We need the fixed foot of a six-axis welding robot, 300 a year. Datum is the J1 axis and the face of the pedestal below.

- Pedestal: M16 threads on a 280 mm square, and two 12 mm dowels 160 mm either side of the axis. Its flat plate reaches 250 mm behind the axis.
- J1 reducer: its output face lies 112 mm up, with a 176 mm pilot and eight M12 threads on a 140 mm circle. A 60 mm cable tube passes through its middle, held from below by four M5 screws on an 80 mm circle. Old grease leaves the output face by an 8 mm hole, 70 mm to the left of the axis.
- Turret: turns above, from 134 mm up. The reducer's case, 205 mm across, turns with it and reaches down to 118 mm. A stepped gauge sets J1's zero from a 5 mm hole in each, 135 degrees round from the front; the foot's lies 112 mm up.
- Back: a 198 x 120 mm connector plate, 382 mm behind the axis, with holes at 180 x 96 mm.
- Inside: two harnesses lie in a loose loop, 295 mm across and 75 mm high. Each has a clamp with an M6 screw, on a seat 62 mm up: the 22 mm harness 98 mm behind and 94 mm left of the axis, the 16 mm one 102 mm behind and 17 mm left.
- Stop pin: 22 mm, 142 mm behind the axis, its socket's mouth 109 mm up. It takes 32 kN sideways, 25 mm above the mouth.

In work the arm tips the foot with 2,500 N m and twists it with 1,700 N m.

A round room for the loop, a heavy roof for the reducer and a box at the back make a hollow shape that would take many welds. As a sand casting in grey iron it needs one core, and 300 a year pay for the pattern easily.

The roof under the reducer is 22 mm thick. Its eight M12 screws go in from below and carry 1,700/(8 · 0.07) = 3 kN each by friction. The side wall is about 10 mm. At the foot it thickens to a ring 22 mm wide, in which the dowel holes fit.

Four lobes, 26 mm high, bring the bolts outside the wall, where a key reaches them. Tipping puts about 4.5 kN on each of two, and 2,500/0.396 = 6.3 kN on one when the arm points over a corner.

The stop pin's socket is a boss roughly 50 mm across that hangs from the roof into the room, beside the harness loop. The top ends at 131 mm, 3 mm under the turret. Machining is kept to seats, pilots, holes and the slot in which the stop pin can bend.

The foot's face is milled on to 255 mm behind the axis, 5 mm past the edge of the pedestal's plate. The ring and its lobes end at 177 mm, and from there the box's floor is cast level with the finished face. If the cut ended with the ring, a floor that comes out 1 mm low would hold the foot 1 mm off its seat. The floor needs no stock, as the cut only has to take off what hangs below the face.

The part in build123d (millimetres):

```python
"""Base."""

import functools
import math
from collections import namedtuple
from build123d import *

PITCH = {2: 0.4, 3: 0.5, 4: 0.7, 5: 0.8, 6: 1, 8: 1.25, 10: 1.5, 12: 1.75, 16: 2}
TAP_DRILL = {2: 1.6, 3: 2.5, 4: 3.3, 5: 4.2, 6: 5, 8: 6.8, 10: 8.5, 12: 10.2, 16: 14}
CLEAR = {3: 3.4, 4: 4.5, 5: 5.5, 6: 6.6, 8: 9, 10: 11, 12: 13.5, 16: 17.5}
SPOT_FACE = {3: 6.5, 4: 8, 5: 10, 6: 11, 8: 15, 10: 18, 12: 20, 16: 32}
DRILL_POINT, JIG_POINT = 140, 118  # carbide drills on the mill, HSS drills in a jig
LEAD_IN = 0.5  # chamfer of bores, spigots and shaft ends
STOCK = 3  # machining stock on castings
DRAFT = math.tan(math.radians(1.6))
Reducer = namedtuple("Reducer", "flange thick circle count screw pilot back body face output out_circle out_count out_screw bore")
J1 = Reducer(250, 20, 233, 12, 10, 215, 21, 205, 51, 176, 140, 8, 12, 64)
J2 = Reducer(232, 18, 212, 12, 10, 190, 12, 190, 52, 160, 124, 8, 12, 37)
J3 = Reducer(170, 15, 153, 12, 6, 136, 12, 136, 40, 112, 84, 6, 10, 31)
GREASE_WAY = 8  # grease goes in on each cycloidal reducer's motor side, passes its cranks, and comes out on the output side
Stop = namedtuple("Stop", "unit radius angle pin socket free thick")  # angle: forward of the link's middle; thick: the sector that the pin meets
STOPS = {"J1": Stop(J1, 142, 0, 22, 40, 49, 0), "J2": Stop(J2, 137, 22, 22, 42, 54, 12), "J3": Stop(J3, 104, 0, 14, 26, 32, 10)}
WAYS = {"+X": ((1, 0, 0), (0, 1, 0)), "-X": ((-1, 0, 0), (0, -1, 0)), "+Y": ((0, 1, 0), (-1, 0, 0)), "-Y": ((0, -1, 0), (1, 0, 0)),
    "+Z": ((0, 0, 1), (1, 0, 0)), "-Z": ((0, 0, -1), (1, 0, 0))}


def facing(way, x=0, y=0, z=0):
    """The plane through a point that looks along an axis; on upright planes the second coordinate is z."""
    return Plane((x, y, z), WAYS[way][1], WAYS[way][0])


def polar(radius, angle):
    return radius * math.cos(math.radians(angle)), radius * math.sin(math.radians(angle))


def radial(angle, r, z):
    """The plane that looks outward from a round piece."""
    return Plane((*polar(r, angle), z), (0, 0, 1), (*polar(1, angle), 0))


def bolt_circle(d, count, start=None):
    return [polar(d / 2, (180 / count if start is None else start) + 360 * k / count) for k in range(count)]


def grid(dx, dy, x=0, y=0):
    return [(x + i * dx / 2, y + j * dy / 2) for i, j in ((-1, -1), (1, -1), (1, 1), (-1, 1))]


def box_corners(x0, x1, y0, y1, r):
    return [(x0 + r, y0 + r, r), (x1 - r, y0 + r, r), (x1 - r, y1 - r, r), (x0 + r, y1 - r, r)]


def tangents(circles, inset=0):
    """The straight runs of an outline that wraps anticlockwise round circles (x, y, r); a negative r is a hollow."""
    runs = []
    for (x0, y0, r0), (x1, y1, r1) in zip(circles, circles[1:] + circles[:1]):
        a = math.atan2(y1 - y0, x1 - x0) - math.acos((r0 - r1) / math.hypot(x1 - x0, y1 - y0))
        runs.append(((x0 + (r0 - inset) * math.cos(a), y0 + (r0 - inset) * math.sin(a)), (x1 + (r1 - inset) * math.cos(a), y1 + (r1 - inset) * math.sin(a)), a))
    return runs


def outline(circles, inset=0):
    if len(circles) == 1:
        return Face(Wire.make_circle(circles[0][2] - inset, Plane((*circles[0][:2], 0))))
    runs, edges = tangents(circles, inset), []
    for (x, y, r), (_, start, a), (end, on, b) in zip(circles, runs[-1:] + runs, runs):
        middle = a + ((b - a) % math.tau if r > 0 else -((a - b) % math.tau)) / 2
        if r:
            edges.append(Edge.make_three_point_arc(start, (x + (r - inset) * math.cos(middle), y + (r - inset) * math.sin(middle)), end))
        edges.append(Edge.make_line(end, on))
    return Face(Wire(edges))


def stack(on, *levels, ruled=True, edge=0):
    """A loft through outlines, each (height above the plane, circles, inset), with a rounded edge at the last."""
    solid = Solid.make_loft([on.offset(height) * outline(circles, inset).outer_wire() for height, circles, inset in levels], ruled)
    if edge:
        way = on.z_dir * (levels[-1][0] - levels[0][0])
        solid = solid.fillet(edge, solid.faces().sort_by(Axis(on.origin, way))[-1].edges())
    return solid


def drafted(on, circles, *heights, edge=0, inset=0):
    """A prism between heights that tapers away from the plane, as a pattern does from its parting."""
    return stack(on, *[(h, circles, inset + abs(h) * DRAFT) for h in heights], edge=edge)


def prism(on, circles, low, high, inset=0):
    return Solid.extrude(on.offset(low) * outline(circles, inset), on.z_dir * (high - low))


def spun(on, points):
    """A profile (r, z), or (r, z, corner radius), revolved about the plane's normal."""
    face = Face(Wire.make_polygon([(p[0], 0, p[1]) for p in points]))
    for r, z, radius in (p for p in points if len(p) == 3):
        face = face.fillet_2d(radius, [face.vertices().sort_by_distance((r, 0, z))[0]])
    return on * Solid.revolve(face, 360, Axis.Z)


def rod(on, d, low, high, at=(0, 0)):
    return on * Solid.make_cylinder(d / 2, high - low, Plane((*at, low)))


def block(x0, x1, y0, y1, z0, z1):
    return Solid.make_box(x1 - x0, y1 - y0, z1 - z0, Plane((x0, y0, z0)))


def cut(*tools):
    add(list(tools), mode=Mode.SUBTRACT)


Seat = namedtuple("Seat", "name on d depth cored rise fit", defaults=(0, 0, False))
Flat = namedtuple("Flat", "name on circles rise island", defaults=(STOCK + 2, 0))  # island: a square in the middle that is left standing
Holes = namedtuple("Holes", "name on points d depth tap thread ream rise fine point", defaults=(0, 0, False, 0, False, DRILL_POINT))
SpotFaces = namedtuple("SpotFaces", "name on points d rise")


def tapped(name, on, points, size, thread, rise=0):
    return Holes(name, on, points, TAP_DRILL[size], thread + 3 * PITCH[size], size, thread, rise=rise)


def drilled(name, on, points, size, depth, rise=0):
    return Holes(name, on, points, CLEAR[size], depth, rise=rise)


def stop_socket(axis, on, point=JIG_POINT):
    return Holes(f"{axis} stop socket", on, [(0, 0)], STOPS[axis].pin, STOPS[axis].socket + 1, ream=True, point=point)


def zero_hole(axis, on, depth=8, d=5):
    """One lies on either side of the joint. At the axis's zero a stepped gauge enters both."""
    return Holes(f"{axis} zero", on, [(0, 0)], d, depth, ream=True, rise=2, point=JIG_POINT)


def swept(f):
    """What the cutters take away for a feature."""
    if isinstance(f, Flat):
        layer, half = prism(f.on, f.circles, 0, f.rise), f.island / 2
        return [layer.cut(f.on * block(-half, half, -half, half, 0, f.rise)) if half else layer]
    if isinstance(f, SpotFaces):
        return [rod(f.on, f.d, 0, f.rise, p) for p in f.points]
    r = f.d / 2
    if isinstance(f, Seat):
        mouth = [(r, -LEAD_IN), (r + LEAD_IN, 0), (0, 0)] if f.fit else [(r, f.rise), (0, f.rise)]
        return [spun(f.on, [(0, -f.depth), (r, -f.depth), *mouth])]
    point = r / math.tan(math.radians(f.point / 2))
    mouth = [(r, -f.thread), (f.tap / 2, -f.thread), (f.tap / 2, f.rise)] if f.tap else [(r, f.rise)]
    hole = spun(Plane.XY, [(0, -f.depth - point), (r, -f.depth), *mouth, (0, f.rise)])
    return [f.on.location * Pos(*p) * hole for p in f.points]


def machine(features):
    for feature in features:
        cut(*swept(feature))


BASE_R, BASE_H, BASE_WALL = 172, 131, 10
BASE_BOLTS, BASE_FOOT_H = grid(280, 280), 26
BASE_DOWELS = [(0, -BASE_R + 12), (0, BASE_R - 12)]
BASE_BOX_X, BASE_BOX_W, BASE_BOX_H = -382, 214, 126
BASE_WEB, J1_FACE = 90, 112  # underside of the web, and the reducer's output on it
J1_TUBE_D, J1_TUBE_SCREWS = 60, bolt_circle(80, 4)
CONNECTOR_FACE = Plane((BASE_BOX_X + BASE_BOX_H / 2 * DRAFT, 0, BASE_BOX_H / 2), (0, -1, 0), (-1, 0, DRAFT))  # as cast with its draft
CONNECTOR_SCREWS, BASE_EARTH = grid(180, 96), (88, 20)
J1_STOP_R, J1_STOP_Z = STOPS["J1"].radius, 109  # the pin, behind the axis, meets a lug inside the turret's skirt
J1_STOP, J1_ZERO_ANGLE = facing("+Z", -J1_STOP_R, 0, J1_STOP_Z), 135
J1_DRAIN, J1_DRAIN_AT = facing("+Y", 0, BASE_R - 5, 99), (0, J1.out_circle / 2)  # the old grease leaves under the reducer, through the web
HARNESS_CLIPS = {d: Plane((x, y, 62), (*polar(1, a), 0), (0, 0, -1)) for d, x, y, a in ((22, -98, 94, 122), (16, -102, 17, -66))}  # by the harness's diameter


def base_box():
    return drafted(Plane.XY, box_corners(BASE_BOX_X, -128, -BASE_BOX_W / 2, BASE_BOX_W / 2, 5), 0, BASE_BOX_H, edge=1)


@functools.cache
def base_skin():
    feet = [c for k in range(4) for c in ((*polar(198, 45 + 90 * k), 32), (*polar(270, 72 + 90 * k), -92), (*polar(5, 90 + 90 * k), BASE_R),
        (*polar(270, 108 + 90 * k), -92))]
    with BuildPart() as skin:
        add(spun(Plane.XY, [(0, 0), (BASE_R, 0), (BASE_R - 4, BASE_H, 4), (152, BASE_H, 4), (149, 108, 8), (100, 108, 3), (98, J1_FACE + 4 + STOCK),
            (0, J1_FACE + 4 + STOCK)]))
        add(base_box().cut(rod(Plane.XY, 320, 0, 200)))
        add(spun(J1_STOP, [(0, -6), (21, -6), (20, 2), (0, 2)]))
        add(drafted(Plane.XY, feet, 0, BASE_FOOT_H + 2, edge=3))
        add(drafted(Plane.XY, feet, 0, -STOCK))
    return skin.part


@functools.cache
def base_cores():
    inside = BASE_R - 22
    with BuildPart() as core:
        add(spun(Plane.XY, [(0, -30), (inside - 2, -30), (inside, 0), (inside, 16), (BASE_R - BASE_WALL - 1, 32, 6), (BASE_R - BASE_WALL - 3, BASE_WEB + 4, 14),
            (98, BASE_WEB + 4, 4), (92, BASE_WEB - STOCK), (27, BASE_WEB - STOCK), (27, J1_FACE + 7), (24, J1_FACE + 35), (0, J1_FACE + 35)]))
        add(prism(facing("-X"), box_corners(-90, 90, 10, 88, 14), 120, 200))
        add(prism(facing("-X"), box_corners(-93, 93, 10, BASE_BOX_H - 10, 14), 178, -BASE_BOX_X - 16))
        add(prism(facing("-X"), box_corners(-76, 76, 13, BASE_BOX_H - 13, 14), 300, -BASE_BOX_X + 10))
        add(drafted(Plane.XY, box_corners(BASE_BOX_X - 45, BASE_BOX_X + 10, -88, 88, 6), 0, 119).cut(base_box()))
        cut(spun(J1_STOP, [(0, -52), (25, -52, 5), (28, 0), (0, 0)]), *[spun(on, [(0, -40), (11, -40), (10, 2), (0, 2)]) for on in HARNESS_CLIPS.values()])
        cut(rod(J1_DRAIN, 22, -84, 0))
    return [core.part]


BASE_CUTS = [
    Flat("face on the pedestal", facing("-Z"), box_corners(-255, 178, -178, 178, 6)),  # runs on under the box, past the pedestal's plate
    Seat("underside of the web", facing("-Z", z=BASE_WEB), 170, 0, 54, STOCK + 2),
    Holes("bolt holes", facing("-Z"), BASE_BOLTS, 18, BASE_FOOT_H + 4),
    Holes("dowel holes", facing("-Z"), BASE_DOWELS, 12, 15, ream=True),
    drilled("J1 output screws", facing("-Z", z=BASE_WEB), bolt_circle(J1.out_circle, J1.out_count), J1.out_screw, 31),
    tapped("cable tube screws", facing("-Z", z=BASE_WEB), J1_TUBE_SCREWS, 5, 10),
    *[SpotFaces("clip seat", on, [(0, 0)], 24, STOCK) for on in HARNESS_CLIPS.values()],
    Seat("J1 boss", facing("+Z", z=J1_FACE + 4), 206, 0, 48, STOCK + 2),
    Seat("J1 output pilot", facing("+Z", z=J1_FACE + 4), J1.output, 4, 54, fit=True),
    Seat("cable tube bore", facing("+Z", z=J1_FACE), J1_TUBE_D, J1_FACE - BASE_WEB + 1, 54, fit=True),
    SpotFaces("bolt seats", facing("+Z", z=BASE_FOOT_H), BASE_BOLTS, SPOT_FACE[16], 4),
    Flat("room for the stop pin to bend", J1_STOP, box_corners(-15, 15, -56, 56, 10), BASE_H - J1_STOP_Z + 1),
    stop_socket("J1", J1_STOP, DRILL_POINT),
    Holes("grease way", facing("+Z", z=J1_FACE), [J1_DRAIN_AT], GREASE_WAY, J1_FACE - J1_DRAIN.origin.Z),
    SpotFaces("drain seat", J1_DRAIN, [(0, 0)], 20, 5),
]
BASE_JIG = [tapped("connector plate screws", CONNECTOR_FACE, CONNECTOR_SCREWS, 5, 9), *[tapped("clip screw", on, [(0, 0)], 6, 10) for on in HARNESS_CLIPS.values()],
    Holes("drain", J1_DRAIN, [(0, 0)], 10.5, 16.5, 12, 12, fine=True, point=JIG_POINT)]
BASE_BLIND = [Holes("grease way", J1_DRAIN, [(0, 0)], GREASE_WAY, J1_DRAIN.origin.Y - J1_DRAIN_AT[1] + 5, point=JIG_POINT),
    Holes("room for the earth screw's tip", CONNECTOR_FACE, [BASE_EARTH], 8, 3, point=JIG_POINT)]
BASE_ZEROS = [zero_hole("J1", radial(J1_ZERO_ANGLE, BASE_R - 3, 112))]
skin = base_skin()
cores = base_cores()
features = BASE_CUTS + BASE_JIG + BASE_BLIND + BASE_ZEROS

with BuildPart() as casting:
    add(skin)
    for core in cores:
        cut(core)
    machine(features)

result = casting.part
```
